Each rotor of a quadcopter sits on an arm that pilots break and replace at the field. Distances are in mm from the aircraft's centre, along the arm's axis, which lies 40° from the cross axis.

- Motor axis at 150: four M3 on a 19 circle, at 45° to the arm. The shaft end and its 7 mm retainer hang up to 1.8 below the motor's face.
- The motor's bell is 33 across and should be shielded in a nose-first or tail-first knock.
- Two plates clamp the arm out to 59, with M3 screws at 31 and 53.
- An M3 screw stands 15.25 from each centre plane and stays in place when the arm is pulled out lengthwise.
- The four arms meet at the centre planes and should keep each other aligned.
- One shape for all corners.
- Thrust 25 N upward at the motor. Three leads, 7.1 wide together, lie on top.
- 8,000 a year, plus spares.

An arm that slides out past a fixed screw needs an open fork. Here it is a 3.1 mm slot, parallel to the arm and 1.9 mm off its axis. The root is cut along both centre planes with 0.02 mm off each face, so neighbouring arms butt together and hold the angle. All features go straight through, so turning the arm over gives the other hand.

It is 7075-T6, 5 mm thick, routed from sheet. The root is 16 mm wide and the free part 10 mm. Two slots under the leads and one between the clamp screws save about 5 g an arm. The worst section is at the first outer slot, 71 mm from the motor, with 5.5 mm of width: 25 x 71 / 22.9 = 77 MPa. Yield near 500 MPa leaves the rest for crashes.

The motor pad is 23 mm wide, with an 8 mm hole that clears the retainer. Its outer end reaches up to 18 mm from the motor's axis on the nose or tail side, so a nose-first or tail-first knock meets the pad 0.9 mm before the bell.

The model, in CadQuery:

```python
"""Arm. Its forked root slides in along the stack screw, and wedges between its two neighbours."""

import math
import cadquery as cq

WHEELBASE = 300
ARM_ANGLE = 40  # from the cross axis
MOTOR_R = WHEELBASE / 2
M3_HOLE = 3.2
ARM_T = 5
CORNER_R = 1.5
ARM_W, ROOT_W = 10, 16
ROOT_S, TAPER_S, TAB_S = 4.5, 49, 59
MITRE_PLAY, MITRE_R = 0.04, 0.5  # the roots butt on their neighbours in both centre planes
ARM_SCREWS, ARM_HOLE = (31, 53), 3.1
ARM_SLOTS = [(35.5, 48.5, 8), (77, 104, 4.5), (107, 133, 5.5)]
PAD = [(-14, -5), (-9, -11.5), (8.5, -11.5), (12.5, -3.5), (16.5, 8), (13.5, 11.5), (-9, 11.5), (-14, 5)]  # about the motor's axis; the long corner guards the bell
SHAFT_HOLE = 8
MOTOR_PCD = 19
STACK_PITCH = 30.5


def turned(u, v, angle):
    a = math.radians(angle)
    return u * math.cos(a) - v * math.sin(a), u * math.sin(a) + v * math.cos(a)


fork_s, fork_v = turned(STACK_PITCH / 2, STACK_PITCH / 2, -ARM_ANGLE)
root = [(TAB_S, ARM_W / 2), (TAPER_S, ROOT_W / 2), (ROOT_S, ROOT_W / 2)]
outline = root + [(s, -v) for s, v in reversed(root)] + [(MOTOR_R + u, v) for u, v in PAD]

mitre = (
    cq.Workplane("XY")
    .box(WHEELBASE, WHEELBASE, ARM_T, centered=False)
    .translate((MITRE_PLAY / 2, MITRE_PLAY / 2, 0))
    .rotate((0, 0, 0), (0, 0, 1), -ARM_ANGLE)
)
fork = cq.Workplane("XY").center(0, fork_v).slot2D(2 * fork_s + ARM_HOLE, ARM_HOLE).extrude(ARM_T)

arm = (
    cq.Workplane("XY")
    .polyline(outline)
    .close()
    .extrude(ARM_T)
    .edges("|Z")
    .fillet(CORNER_R)
    .intersect(mitre)
    .cut(fork)
    .edges("|Z")
    .filter(lambda e: e.Center().x < ROOT_W)
    .fillet(MITRE_R)
)
for a, b, wide in ARM_SLOTS:
    arm = arm.cut(cq.Workplane("XY").center((a + b) / 2, 0).slot2D(b - a, wide).extrude(ARM_T))

arm = (
    arm.faces(">Z")
    .workplane(origin=(0, 0, ARM_T))
    .pushPoints([(s, 0) for s in ARM_SCREWS])
    .hole(ARM_HOLE)
    .faces(">Z")
    .workplane(origin=(MOTOR_R, 0, ARM_T))
    .hole(SHAFT_HOLE)
    .faces(">Z")
    .workplane(origin=(MOTOR_R, 0, ARM_T))
    .polarArray(MOTOR_PCD / 2, 45, 360, 4)
    .hole(M3_HOLE)
)

result = arm
```
